A drone's camera tilts in a small head under the nose; this is the half on the driven side. Origin at the head's centre, z outward along the tilt axis, lens looking along -y, mm.

- Camera unit: front barrel 9.6 across from y -9.8 to -6.6, barrel 7 across to y -1, then a holder 8.5 square to y 4. A flat flex leaves rearward.
- The other half meets it at z 0 with two 1.4 pins, 2.5 long, at x ±7.4, y 1.7. The halves are cemented.
- Bearing: a 4.16 slot in a wall from z 10.7 to 11.7. A foam washer, 4 x 8, is squeezed to 0.7 against that wall.
- Gear: from z 12.1 to 14, bore 4.06 with a flat 1.53 from the axis, held by a 1.4 screw. The servo stalls at 30 mN m.
- The servo's ear stands 10.2 behind the axis, level with it, from z 5 to 6. The edge of the body's opening is 11.6 behind the axis and 9.6 below it. Tilt -5 to 95°.
- 30,000 a year.

The head turns close to the servo's ear, so its outside is a ball of 11 mm radius, which keeps its distance at every tilt. The ear's nearest edge is √(10.2² + 5²) = 11.36 mm from the ball's centre, which leaves 0.36 mm. The bearing's play takes up to 0.1 mm of that, and the servo's place varies too, so the first heads must be checked for rubbing. The body's edge, √(11.6² + 9.6²) = 15 mm from the centre, clears even the snout's rim, which reaches 11.7 mm. ABS moulds in 1.05 mm walls and takes cement.

A flat at z 10 seats the foam washer 0.7 mm from the wall. From it a 3.96 mm trunnion, moulded in one with the shell, runs through the slot to z 14. Its end has a flat 1.5 mm from the axis, which drives the head, and a blind hole for the gear's screw.

In front a 13 mm snout with a 9.7 mm bore reaches 0.4 mm past the lens barrel and shelters it. Inside, ribs cradle the 7 mm barrel and stop the holder at its back and side. Two 1.5 mm holes take the other half's pins, and a slot at the rear lets the flex out.

The model, in CadQuery:

```python
"""Camera left half."""

import math
import cadquery as cq

WALL = 0.9  # the thinnest that ABS fills, for a take-off mass under 250 g
CAMERA_WALL = 1.05
RIB_DRAFT = 0.6
SHUT = 3  # lean of an opening's edge where the mould's halves shut on each other
COVE = WALL / 2
ROOT_COVE = 0.3
SMALL = 1.4  # thread-forming screws
PILOT = {SMALL: 1.1}
CAMERA_D = 22
CAMERA_WIDTH = 20
SNOUT_D = 13
SNOUT = 10.2
TRUNNION_D = 4
TRUNNION_FLAT = 1.5
GEAR_SOCKET = (12.1, 14)
OPTIC_D = 9.6
OPTIC_BARREL = 7
SENSOR = 8.5
OPTIC_SHOULDER, OPTIC_BACK, CAMERA_PINS, CAMERA_PIN_D = -1, 4, 7.4, 1.5


def slope(degrees):
    return math.tan(math.radians(degrees))


def rib(x0, x1, y0, y1, tip, root, r=0, draft=RIB_DRAFT):
    """A rib or pocket with that plan at its tip, growing toward its root."""
    wires = []
    for z, g in [(tip, 0), (root, abs(root - tip) * slope(draft))]:
        corners = [(x0 - g, y0 - g, z), (x1 + g, y0 - g, z), (x1 + g, y1 + g, z), (x0 - g, y1 + g, z)]
        wire = cq.Wire.makePolygon([cq.Vector(*c) for c in corners], close=True)
        wires.append(wire.fillet2D(r + g, wire.Vertices()) if r else wire)
    return cq.Workplane(obj=cq.Solid.makeLoft(wires, True))


def along_lens(d, y0, y1):
    return cq.Workplane("XZ", origin=(0, y1, 0)).circle(d / 2).extrude(y1 - y0)


def camera_ball(wall=0.0):
    """Half of the ball, with a flat round its trunnion, or the room inside it."""
    r, flat = CAMERA_D / 2 - wall, CAMERA_WIDTH / 2 - wall
    ball = cq.Solid.makeSphere(
        r, cq.Vector(0, 0, 0), cq.Vector(0, 0, 1), -5 if wall else 0, math.degrees(math.asin(flat / r)), 360
    )
    return cq.Workplane(obj=ball).rotate((0, 0, 0), (0, 0, 1), 120)


def join(body, piece, radius, above=-1, before=CAMERA_D):
    """Add a piece and round the inside corners in which it meets the moulding, if higher than above and at a y less than before."""
    old = cq.Compound.makeCompound(body.edges().vals() + piece.edges().vals())

    def is_root(edge):
        centre = edge.Center()
        middle = cq.Vertex.makeVertex(*edge.positionAt(0.5).toTuple())
        return centre.z > above and centre.y < before and middle.distance(old) > 0.003

    return body.union(piece).edges().filter(is_root).fillet(radius)


half = CAMERA_WIDTH / 2

# the ball and its snout, hollowed
snout = along_lens(SNOUT_D, -SNOUT, -6).faces("<Y").edges().chamfer(0.8)
room = camera_ball(CAMERA_WALL).faces(">Z").edges().fillet(2)
shell = (
    camera_ball()
    .union(snout)
    .cut(cq.Workplane("XY").box(30, 30, 10).translate((0, 0, -5)))
    .cut(room)
    .cut(along_lens(OPTIC_D + 0.1, -SNOUT - 1, -6.5))  # the lens's bore
    .cut(rib(-0.7, 0.7, 7, CAMERA_D / 2 + 0.5, 3.6, -1, draft=SHUT))  # the slot for the flex
)
snout_root = (0, -math.sqrt((CAMERA_D / 2) ** 2 - (SNOUT_D / 2) ** 2), SNOUT_D / math.pi)
shell = shell.edges(cq.selectors.NearestToPointSelector(snout_root)).fillet(ROOT_COVE)

back = OPTIC_BACK + 0.1 + CAMERA_WALL
fittings = (
    rib(-11, 11, OPTIC_SHOULDER - 1.35, OPTIC_SHOULDER - 0.15, 0, half)
    .cut(along_lens(OPTIC_BARREL + 0.1, -5, 0))  # cradle of the lens unit
    .union(rib(-3, 3, OPTIC_BACK + 0.1, back, 3.4, half))
    .union(rib(CAMERA_PINS - 1.7, 11, 0, 3.4, 0, half, r=0.6))
    .union(rib(-11, 1.7 - CAMERA_PINS, 0, 3.4, 0, half, r=0.6))
    .intersect(camera_ball(WALL / 2))
)
shell = join(shell, fittings, COVE, before=back)  # the root behind the rear rib stays sharp

sensor_rib = rib(-CAMERA_WALL / 2, CAMERA_WALL / 2, -1.5, OPTIC_BACK + 0.5, SENSOR / 2, half)
sensor_rib = sensor_rib.intersect(camera_ball(WALL / 2))
shell = join(shell, sensor_rib, ROOT_COVE, above=SENSOR / 2 + 0.1)  # the sensor's corners lie on its tip

# trunnion
tip, root, r = GEAR_SOCKET[1], half - 0.2, (TRUNNION_D - 0.04) / 2
trunnion = (
    cq.Workplane("XZ")
    .polyline([(0, root), (r + (tip - root) * slope(RIB_DRAFT), root), (r, tip - 0.15), (r - 0.15, tip), (0, tip)])
    .close()
    .revolve(360, (0, 0, 0), (0, 1, 0))
)
shell = join(shell, trunnion, ROOT_COVE)

# the flat that the gear drives
flat = cq.Workplane("XY", origin=(0, TRUNNION_FLAT, GEAR_SOCKET[0] - 0.2)).box(5, 2, 4, centered=(True, False, False))
pilot = cq.Workplane("XY", origin=(0, 0, half)).circle(PILOT[SMALL] / 2).extrude(GEAR_SOCKET[1] - half)
shell = shell.cut(flat).cut(pilot)

# holes for the pins, drilled upward from the joint
joint = cq.Workplane(cq.Plane(origin=(0, 0, 0), xDir=(1, 0, 0), normal=(0, 0, -1)))
result = (
    shell.copyWorkplane(joint)
    .pushPoints([(CAMERA_PINS, -1.7), (-CAMERA_PINS, -1.7)])
    .cskHole(CAMERA_PIN_D, CAMERA_PIN_D + 0.4, 90, 5.5)
)
```
